Inside a hollow arm, 47 wide and 27 mm high, a carriage moves a mast that lowers a sampling needle.

Datum: midway between the guide rods, under the mast's middle; x right, y rear, z up.

- Rods: 8 mm, at x ±16, z 0.
- Mast: a foot 10 wide stands on z 9.5, held by M3 screws from below at x 2.25, y -12, 2 and 9.
- Needle guide: a tongue 6 wide meets z -10 from below at x 17, y 8; M3 screw.
- Belt: T2.5, 6 wide, at x -4. Both ends are held at z -9.6, ten teeth each, under a screwed plate. The return run passes at z 3.
- A flat cable's rolling loop needs the corner x > 5, y < 0 free.
- A circuit board, 36 × 18, sits on top at x -4, y 25.
- Two leads come out of the mast's foot left of x -1.5, at y 1 to 6, and run to that board.
- Home sensor: a 3 mm pin, pressed into the carriage's rear face at x 17.5, z 8, trips it.
- Loads: 10 N upward at x 33; belt 44 N.
- It runs dry; 300 a year.

Mast, belt, guide and rods must keep their places to each other, so one block of 6061 is milled for all of them. At 44 × 50 × 22 mm it keeps 1.5 mm from the arm's side walls.

Three bronze bushes guide it: two at the ends of the left bore and one at the rear of the right. The left pair sets the direction; the single bush stops roll. That also leaves the front right corner free for the cable's loop. Being round, the single bush holds sideways too, so the bores must match the rods' spacing of 32 mm within the bushes' play. With 10 N at x 33, the right rod takes 10 × 49 / 32 = 15 N.

A groove 10.1 mm wide and 1.5 mm deep squares the mast's foot. Underneath, twenty grooves at 2.5 mm pitch take the two belt ends, and a 7 mm tunnel passes the return run. The mast's screw heads lie in pockets, so that they stay inside the arm. A lowered deck at the rear takes the board.

The model, in CadQuery:

```python
"""Y carriage. The origin lies 64 mm behind the brief's datum, so the mast's middle is at y = -64 here."""

import cadquery as cq

PITCH = {2: 0.4, 2.5: 0.45, 3: 0.5, 4: 0.7, 5: 0.8}  # ISO metric coarse
CLEAR = {2: 2.4, 2.5: 2.9, 3: 3.4, 4: 4.5, 5: 5.5}  # ISO 273 medium
LEAD_IN = 0.4
FRONT = (0, -1, 0)
REAR = (0, 1, 0)
DOWN = (0, 0, -1)
UP = (0, 0, 1)
SIDES = (-1, 1)
BELT_PITCH = 2.5
BELT_BACK = 0.6
BELT_TOOTH = 0.7
PULLEY_R = 6.1
Y_BELT_W = 6
BELT_ROOM = 1
BELT_OUT, BELT_IN, SQUEEZE = PULLEY_R + BELT_BACK, PULLEY_R - BELT_TOOTH, 0.1
Y_GRIP_TEETH = 20
GRIP_W = 1.6
SENSOR_T = 5
FLAG_D, FLAG_SEAT, DOWEL_PRESS = 3, 6.5, 0.02
FLAG_HOLE = FLAG_D - DOWEL_PRESS
BOLT_X = 2.25
Y_ROD_X = 16
NECK_TOP = 5.5
Y_BELT_X = -4
Y_BELT_Z = -3
Y_SENSOR_X = 17.5
Y_FLAG_Z = NECK_TOP + SENSOR_T / 2
SADDLE_HALF, SADDLE_Y, SADDLE_Z, SADDLE_GROOVE = 22, (-80, -30), (-11, 11), 1.5  # Y carriage
BAY_X, BAY_Y, FOOT_X = 5, -64, 12.5  # its bay for the cable's loop, and its foot for the needle guide
Y_BUSH_D, Y_BUSH_L, TUNNEL_D = 10, 12, 7  # sintered bronze 8 x 10 x 12
DECK_X, DECK_Y, DECK_Z, PASSAGE_Y = (-7, 15), -49.5, 7.5, (-63.5, -57.5)  # its deck for the mast board and the leads
Y_CLAMP_Y = sum(SADDLE_Y) / 2
Y_CLAMP_Z = Y_BELT_Z - BELT_OUT + SQUEEZE
Y_CLAMP_SPAN = (11, 28)
BOLT_SINK, BOLT_RECESS = 3.2, 6.5  # the heads of the mast's screws lie inside the Y carriage
GUIDE_SCREW_X = 17
GUIDE_TONGUE = 6
GUIDE_SEAT = -10
MAST_Y = -64
NEEDLE_Y = 8
MAST_TONGUE_W = 10
MAST_BOLT_Y = (-12, 2, 9)
DUCT_X = -1.5
MAST_BOARD_AT = (-3.75, -39)
MAST_BOARD_HOLES = ((-5.85, 5.7), (9.75, 5.7))


def block(x, y, z, radius=0):
    """A block between the limits x, y and z; its upright edges may be rounded."""
    body = cq.Workplane("XY", origin=(x[0], y[0], z[0])).box(
        x[1] - x[0], y[1] - y[0], z[1] - z[0], centered=False
    )
    return body.edges("|Z").fillet(radius) if radius else body


def holes(body, points, way, d, depth):
    for p in points:
        body = body.cut(cq.Workplane(cq.Plane(p, None, way)).circle(d / 2).extrude(depth))
    return body


def tapped(body, points, way, m, depth):
    """Blind threads; the core hole runs two pitches deeper."""
    body = holes(body, points, way, m, depth)
    return holes(body, points, way, m - PITCH[m], depth + 2 * PITCH[m])


def seats(body, points, way, d, depth):
    """Reamed or bored H7 seats with a lead-in."""
    body = holes(body, points, way, d, depth)
    for p in points:
        body = body.cut(
            cq.Workplane(
                obj=cq.Solid.makeCone(
                    d / 2 + LEAD_IN, d / 2 - LEAD_IN, 2 * LEAD_IN, cq.Vector(*p), cq.Vector(*way)
                )
            )
        )
    return body


def along_z(corners, z0, z1):
    """Extrudes a polygon drawn in (x, y); a third number rounds its corner."""
    body = cq.Workplane("XY", origin=(0, 0, z0)).polyline([c[:2] for c in corners]).close().extrude(z1 - z0)
    for corner in corners:
        if corner[2:]:
            upright = cq.selectors.NearestToPointSelector((*corner[:2], (z0 + z1) / 2))
            body = body.edges("|Z").edges(upright).fillet(corner[2])
    return body


def about(middle, size):
    return middle - size / 2, middle + size / 2


Y_CLAMP_SCREWS = [
    (Y_BELT_X + a * Y_CLAMP_SPAN[0] / 2, b * Y_CLAMP_SPAN[1] / 2) for a in SIDES for b in SIDES
]

(front, rear), (low, top), side = SADDLE_Y, SADDLE_Z, SADDLE_HALF
groove, (near, far), (left, right) = MAST_TONGUE_W / 2 + 0.05, PASSAGE_Y, DECK_X

saddle = block(about(0, 2 * side), SADDLE_Y, SADDLE_Z)
saddle = saddle.cut(block((BAY_X, side + 5), (front - 5, BAY_Y), SADDLE_Z, 3.2))
saddle = saddle.cut(
    along_z(
        [(-groove, front), (side, front), (side, BAY_Y), (groove, BAY_Y), (groove, rear), (-groove, rear)],
        top - SADDLE_GROOVE,
        top,
    )
)
saddle = saddle.cut(
    along_z(
        [
            (-side, near),
            (DUCT_X, near, 2.1),
            (DUCT_X, far, 2.1),
            (left, far),
            (left, DECK_Y),
            (right, DECK_Y, 2.1),
            (right, rear),
            (-side, rear),
        ],
        DECK_Z,
        top,
    )
)
saddle = saddle.cut(block((-side, FOOT_X), SADDLE_Y, (low, Y_CLAMP_Z)))
saddle = saddle.cut(block(about(GUIDE_SCREW_X, GUIDE_TONGUE + 0.1), SADDLE_Y, (low, GUIDE_SEAT)))
saddle = saddle.cut(block(about(Y_BELT_X, Y_BELT_W + BELT_ROOM), SADDLE_Y, (low, Y_CLAMP_Z + BELT_BACK)))

# Grooves across the belt's way; they take the teeth, whose tips are squeezed.
saddle = saddle.cut(
    cq.Workplane("XY", origin=(Y_BELT_X, Y_CLAMP_Y, Y_CLAMP_Z))
    .rarray(1, BELT_PITCH, 1, Y_GRIP_TEETH)
    .slot2D(Y_BELT_W + 2 * BELT_ROOM, GRIP_W)
    .extrude(BELT_OUT - BELT_IN - SQUEEZE)
)

saddle = holes(saddle, [(Y_BELT_X, front, Y_BELT_Z + PULLEY_R)], REAR, TUNNEL_D, rear - front)
saddle = seats(saddle, [(s * Y_ROD_X, rear, 0) for s in SIDES], FRONT, Y_BUSH_D, rear - front)
saddle = seats(saddle, [(-Y_ROD_X, front, 0)], REAR, Y_BUSH_D, Y_BUSH_L)
for y0, y1 in ((front, MAST_Y + MAST_BOLT_Y[0]), (MAST_Y + MAST_BOLT_Y[1], MAST_Y + MAST_BOLT_Y[2])):
    saddle = saddle.cut(
        block(
            about(BOLT_X, BOLT_RECESS),
            (y0 - BOLT_RECESS / 2, y1 + BOLT_RECESS / 2),
            (low, Y_CLAMP_Z + BOLT_SINK),
            3.2,
        )
    )
saddle = holes(saddle, [(BOLT_X, MAST_Y + y, low) for y in MAST_BOLT_Y], UP, CLEAR[3], top - low)
saddle = holes(saddle, [(GUIDE_SCREW_X, MAST_Y + NEEDLE_Y, low)], UP, 3, -low)
saddle = tapped(saddle, [(x, Y_CLAMP_Y + y, Y_CLAMP_Z) for x, y in Y_CLAMP_SCREWS], UP, 2, 5.2)
saddle = tapped(
    saddle,
    [(MAST_BOARD_AT[0] + u, MAST_BOARD_AT[1] + v, DECK_Z) for u, v in MAST_BOARD_HOLES],
    DOWN,
    2,
    5.2,
)
saddle = seats(saddle, [(Y_SENSOR_X, rear, Y_FLAG_Z)], FRONT, FLAG_HOLE, FLAG_SEAT)

result = saddle
```
